Two sloping stays hold the top of a lift truck's mast to its chassis. You are designing the long middle member of a stay.

From pin to pin a stay measures 4,450.6 mm. At each end a fork head, a lock nut and a turned plug take up 142 mm between the pin and the end of your piece. The plugs will be turned to suit whatever you choose. The fork heads screw in and out for adjustment.

With the load raised and the truck braking, a stay is pulled with 32 kN. Braking the other way with no load can push it with 10 kN. The pins let the ends turn, so nothing else steadies it. It works indoors, and we build 40 a year.

Push decides this part, not pull. Over 4.45 m between pins a slender bar would buckle long before it was overstressed, so the steel belongs far from the axis: a round tube.

A tube of 60 x 5 mm has a second moment of area of 329,000 mm⁴ and buckles at π²EI/L² = 34 kN, 3.4 times the push. In tension its 864 mm² carry 32 kN at 37 MPa.

The length is 4,450.6 − 2 × 142 = 4,166.6 mm. A saw cut is accurate enough, because the fork heads take up the error.

S355 is a common grade for such tube and welds well to the plugs. The ends are plain and square, so either end can go up.

CAD program (build123d, mm):

```python
"""Stay tube."""

import math
from build123d import *

STAY_FOOT, STAY_HEAD = (580, 2000, 1285), (488, 790, 5567)
STAY_D = 60
STAY_WALL = 5
STAY_END = 130
STAY_PLUG_HEAD = 12
STAY_L = math.dist(STAY_FOOT, STAY_HEAD)


def holes(points, diameter):
    with Locations(*points):
        Circle(diameter / 2, mode=Mode.SUBTRACT)


with BuildPart() as tube:
    with BuildSketch():
        Circle(STAY_D / 2)
        holes([(0, 0)], STAY_D - 2 * STAY_WALL)
    extrude(amount=STAY_L - 2 * (STAY_END + STAY_PLUG_HEAD))

result = tube.part
```
